Partition between a drive's electronics and the air duct behind, carrying sink and capacitors. Its front face lies 162 behind the covers' face; x from the middle, z from the case's lower edge.

- Sink, 14.7 kg with modules, and about 3 kg of board tray and control unit on it: base 418 × 260 at z 375, fins 379 × 220 through the deck. M6 at x 0, ±180, z 253, 497; x ±200, z 355, 395.
- Capacitor cradle: 350 × 164 through the deck at z 142, screw heads to x ±187. M6 at x ±200, z 70, 165; terminal pillars, z 116, 214.
- Contactor, resistor: M5 at x −65.5, 22.5, 40, 172, z 550. Fuse post: M4 at x −98, z 519.
- Fan leads: grommets 14 at x ±74, z 592.
- Fan shelf, behind: front lip z 566 to 581, 0.5 off the sheet, its foot bent to 3 outside radius.
- Sides 458 apart: holes 4.1 at depth 174, z 75, 230, 385, 535.
- Top, underside z 616.5: M4 studs at x 0, ±148, depth 150.

Fans also draw from the front. Shaking 10 to 55 Hz; 2,000 yearly.

A single sheet has to hold the heavy parts and still let fins and capacitors through. I use 1.5 mm galvanised steel, laser-cut and bent.

The sink's opening is 382 × 224 mm, about 1.5 mm wider than the fins at each side and 2 mm longer at each end. The sink's base overlaps its edge by 18 mm all round and so closes it. The capacitor opening, 376 × 178, clears the cradle's screw heads by 1 mm.

These openings leave a 32 mm strip between them, so the stiffness comes from the edges: 22 mm folds, backward at the sides for the rivets and forward at the top for the roof's studs. The sink's four outer screws stand about 28 mm from the side folds, where the sheet gives least. With its modules alone, the sink's first resonance is estimated at 85 Hz. The board tray and control unit bring that to about 77 Hz, still above the 55 Hz limit. If the sink rocks, with the tray well in front of it, the figure is lower; that is not worked out and may fall below 55 Hz. Both are still to be tested with the tray on.

Press-in nuts take all M5 and M6 screws from the front, since the duct behind is closed at assembly. Slots of 25 × 4 mm at the upper left let the fans draw air past the electronics. The top row, at z 562, ends 2 mm below the fan shelf. With the rows 6 mm higher, it would face the bend of the shelf's lip, which would leave the air from three of the fifteen slots a gap of only about 1.6 mm.

CAD program (FreeCAD, mm):

```python
"""Deck, drawn lying on its back.

X runs across from the middle, Y up from the case's lower edge (the brief's z),
and Z forward from the sheet's rear face, 163.5 behind the covers' face.
"""

import FreeCAD as App
import Part
from FreeCAD import Vector


def grid(xs, ys):
    return [(x, y) for y in ys for x in xs]


def pair(half):
    return (-half, half)


def row(count, pitch, middle=0):
    return [middle + (k - (count - 1) / 2) * pitch for k in range(count)]


def around(centres, offsets):
    return [(x + u, y + v) for x, y in centres for u, v in offsets]


OVERSIZE = {4: 5.5, 6: 7.5}  # holes that take up the errors of several bends and joints
CLINCH = {3: (4.2, 6.3, 1.5), 4: (5.4, 7.9, 2), 5: (6.4, 8.7, 2), 6: (8.7, 11, 4)}  # shank, across, high
RIVET_HOLE = 4.1
WIDTH = 465
SHEET = 1.5
CASE_X, CASE_TOP = 230.5, 618  # 0.8 under the lips of the covers
INNER_X = CASE_X - SHEET
INNER_TOP = CASE_TOP - SHEET
LAP = 22
LAP_Z = (28, 595)
DECK_Y = 162
ENTRY_Z = 4
UPRIGHT_RIVET_Z = (75, 230, 385, 535)
DECK_RIVETS = grid([DECK_Y + 12], UPRIGHT_RIVET_Z)
DECK_SLOTS = grid(row(3, 30, -128), row(5, 8, 546))  # the fans draw on the front room here; the top row ends 2 below their shelf
DECK_SLOT = (25, 4)
FAN_X = row(3, 148)
LANE_X = pair(FAN_X[2] / 2)  # leads and plugs lie between the fans
TOP_STUDS = grid(FAN_X, [150])
FAN_GROMMETS = grid(LANE_X, [592])
FAN_GROMMET_HOLE = 14
SINK_Z = 375
SINK_OPENING = (382, 224)
LEDGE_SCREWS, FLANK_SCREWS = grid(row(3, 180), row(2, 244, SINK_Z)), grid(pair(200), row(2, 40, SINK_Z))  # the flanks are held next to the folds of the deck
SINK_SCREWS = LEDGE_SCREWS + FLANK_SCREWS
POLE_PITCH = 43
POLE_X = dict(zip(("R", "S", "T", "N", "P1", "P", "U", "V", "W"), row(9, POLE_PITCH)))
CONTACTOR_AT = (-POLE_PITCH / 2, 550)
CONTACTOR_FEET = grid(pair(44), [0])
PRECHARGE_AT = (106, 550)
PRECHARGE_FEET = grid(pair(66), [0])
PRECHARGE_TAP_Z = 519
FUSE_PITCH = 55
FUSE_POST = (POLE_X["N"] - FUSE_PITCH, PRECHARGE_TAP_Z)
BANK_Z = 142
BANK_OPENING = (376, 178)
BANK_SCREWS, BRIDGE_PILLARS = grid(pair(200), (70, 165)), grid(pair(200), (116, 214))


def window(x, y, size):
    """A cutter for a rectangular window in the plate, centred on x, y."""
    return Part.makeBox(size[0], size[1], 3 * SHEET, Vector(x - size[0] / 2, y - size[1] / 2, -SHEET))


def holes(points, d):
    """Cutters for like holes in the plate."""
    return [Part.makeCylinder(d / 2, 3 * SHEET, Vector(x, y, -SHEET)) for x, y in points]


def slot(x, y, size):
    """A cutter for a slot along X in the plate, of that overall size."""
    r = size[1] / 2
    half = size[0] / 2 - r
    z = -SHEET
    wire = Part.Wire([
        Part.LineSegment(Vector(x - half, y - r, z), Vector(x + half, y - r, z)).toShape(),
        Part.Arc(Vector(x + half, y - r, z), Vector(x + half + r, y, z), Vector(x + half, y + r, z)).toShape(),
        Part.LineSegment(Vector(x + half, y + r, z), Vector(x - half, y + r, z)).toShape(),
        Part.Arc(Vector(x - half, y + r, z), Vector(x - half - r, y, z), Vector(x - half, y - r, z)).toShape(),
    ])
    return Part.Face(wire).extrude(Vector(0, 0, 3 * SHEET))


def flange(side, at, limits, height, t):
    """A flange on that side of a plate lying on Z = 0, its outside at `at`; a negative height folds it down.

    The bend has an inside radius of t and starts 2 * t inside `at`.
    """
    out = 1 if side[0] == "+" else -1
    up = 1 if height > 0 else -1
    start, end = limits

    def point(u, v):
        """u outwards and v towards the outside of the bend, from the centre of the bend."""
        a = at + out * (u - 2 * t)
        z = (0 if up > 0 else t) + up * (2 * t - v)
        return Vector(a, start, z) if side[1] == "X" else Vector(start, a, z)

    c = 0.5 ** 0.5
    tip = 2 * t - abs(height)
    wire = Part.Wire([
        Part.Arc(point(0, 2 * t), point(2 * t * c, 2 * t * c), point(2 * t, 0)).toShape(),
        Part.LineSegment(point(2 * t, 0), point(2 * t, tip)).toShape(),
        Part.LineSegment(point(2 * t, tip), point(t, tip)).toShape(),
        Part.LineSegment(point(t, tip), point(t, 0)).toShape(),
        Part.Arc(point(t, 0), point(t * c, t * c), point(0, t)).toShape(),
        Part.LineSegment(point(0, t), point(0, 2 * t)).toShape(),
    ])
    along = Vector(0, end - start, 0) if side[1] == "X" else Vector(end - start, 0, 0)
    return Part.Face(wire).extrude(along)


DECK_M6 = SINK_SCREWS + BANK_SCREWS + BRIDGE_PILLARS
DECK_M5 = around([CONTACTOR_AT], CONTACTOR_FEET) + around([PRECHARGE_AT], PRECHARGE_FEET)

span = pair(INNER_X - 2 * SHEET)
deck = Part.makeBox(span[1] - span[0], INNER_TOP - 2 * SHEET - ENTRY_Z, SHEET, Vector(span[0], ENTRY_Z, 0))
cutters = [window(0, SINK_Z, SINK_OPENING), window(0, BANK_Z, BANK_OPENING)]
cutters += holes(DECK_M6, CLINCH[6][0])
cutters += holes(DECK_M5, CLINCH[5][0])
cutters += holes([FUSE_POST], 4)
cutters += holes(FAN_GROMMETS, FAN_GROMMET_HOLE)
cutters += [slot(x, y, DECK_SLOT) for x, y in DECK_SLOTS]
deck = deck.cut(cutters)

# the two flanges by which the deck is riveted between the sides, and the one at the top
deck = deck.multiFuse([
    flange("-X", -INNER_X, LAP_Z, -LAP, SHEET),
    flange("+X", INNER_X, LAP_Z, -LAP, SHEET),
    flange("+Y", INNER_TOP, span, LAP, SHEET),
]).removeSplitter()

rivets = [
    Part.makeCylinder(RIVET_HOLE / 2, WIDTH, Vector(-WIDTH / 2, z, DECK_Y + SHEET - y), Vector(1, 0, 0))
    for y, z in DECK_RIVETS
]
studs = [
    Part.makeCylinder(OVERSIZE[4] / 2, 3 * SHEET, Vector(x, INNER_TOP - 2 * SHEET, DECK_Y + SHEET - y), Vector(0, 1, 0))
    for x, y in TOP_STUDS
]
deck = deck.cut(rivets + studs)

result = deck
Part.show(result)
```
